- Upright at the front of an engraving machine's cabinet, between the control bay (left) and the work space (right). 60 a year.
- Datum: centre of its lower end; z up. It ends at z 700.
- Left: 25 mm square rails at z 15.5, 304.5 and 687.5.
- Right: a 15 mm thick base plate from z 0 to 110, fixed at z 37.5 and 87.5.
- Rear: 25 mm square rails at z 15.5 and 687.5.
- All of these butt square against it, each with an M6 thread in its end on the upright's centreline.
- Left, z 317 to 675: a 4 mm window in a rubber channel, 6.4 mm wide and 7.2 mm deep.
- Rear, z 30 to 286: the edge of a 2 mm sheet, entering 5 mm.
- Below: a levelling foot with an M6 stud, 10 mm long. Above: a cap with a 5 mm peg.
- Load: 600 N, with the machine rocking on two feet.
- The front is seen and wiped clean of dust.

Three sides have to take rails, a window or a sheet edge, and the front has to be smooth. A 25 mm series profile in 6063-T6 with three slots and one closed face does this as bought, so the piece is only sawn to 700 mm, drilled, tapped and anodised.

The slots are 6.4 mm wide and 7.2 mm deep, which suits the window's channel. Screws sit in the ends of the rails, and their heads slide down behind the slot's 2 mm lips. A key must then reach them from the opposite side. That is why 5.5 mm holes run right through: five from side to side at the heights of the left and right joints, and two from front to rear at z 15.5 and 687.5, the only holes in the front face. The base plate covers the right end of the lowest hole, so the left rail at z 15.5 is tightened before the plate is fitted.

The 5 mm core takes the foot's M6 thread, 11.5 mm deep, and the cap's peg at the top. Where two key holes cross, about 200 mm² are left: 600 / 200 = 3 N/mm².

CAD program (CadQuery, mm):

```python
"""Front middle post."""

import cadquery as cq

HEIGHT = 700
FOOT = 10
TOP = FOOT + HEIGHT
BAR = 25                                    # 25 series profile, slot 6
HALF = BAR / 2
SLOT_W, SLOT_LIP, SLOT_ROOM, SLOT_DEPTH = 6.4, 2, 13, 7.2
CORE = 5
KEY_HOLE = 5.5
CORNER_CELL, CORNER_IN = 3.5, 3
Z_LOW, Z_WAIST, Z_TOP = 25.5, 314.5, TOP - HALF
Z_MEMBER = (47.5, 97.5)


def mirrored(half):
    """The corners of a section that is symmetric about x = 0."""
    return half + [(-x, y) for x, y in reversed(half)]


def slot_room(length):
    """The hollow behind the +y face of the 25 series profile."""
    corners = mirrored([(SLOT_ROOM / 2, HALF - SLOT_LIP), (SLOT_ROOM / 2, HALF - 4), (3.3, HALF - SLOT_DEPTH)])
    return cq.Workplane("XY").polyline(corners).close().extrude(length)


def bar(length):
    """25 x 25 with closed outer faces; the slots open to +x, +y and -x."""
    body = (
        cq.Workplane("XY")
        .rect(BAR, BAR)
        .extrude(length)
        .edges("|Z")
        .fillet(2)
    )
    core = cq.Workplane("XY").circle(CORE / 2).extrude(length)
    cells = (
        cq.Workplane("XY")
        .rarray(BAR - 2 * CORNER_IN, BAR - 2 * CORNER_IN, 2, 2)
        .rect(CORNER_CELL, CORNER_CELL)
        .extrude(length)
    )
    slots = (
        cq.Workplane("XY")
        .polarArray(HALF - SLOT_LIP / 2, 0, 180, 3)
        .rect(SLOT_LIP, SLOT_W)
        .extrude(length)
    )
    body = body.cut(core).cut(cells)
    room = slot_room(length)
    for side in range(4):
        body = body.cut(room.rotate((0, 0, 0), (0, 0, 1), 90 * side))
    return body.cut(slots)


def key_holes(plane, heights):
    """Holes for the key that tightens the centre screws in the slots."""
    return (
        cq.Workplane(plane)
        .pushPoints([(0, z - FOOT) for z in heights])
        .circle(KEY_HOLE / 2)
        .extrude(HALF, both=True)
    )


# M6 thread in the extruded port
port = cq.Workplane("XY").circle(6 / 2).extrude(11.5)

result = (
    bar(HEIGHT)
    .cut(key_holes("YZ", (Z_LOW, *Z_MEMBER, Z_WAIST, Z_TOP)))
    .cut(key_holes("XZ", (Z_LOW, Z_TOP)))
    .cut(port)
)
```
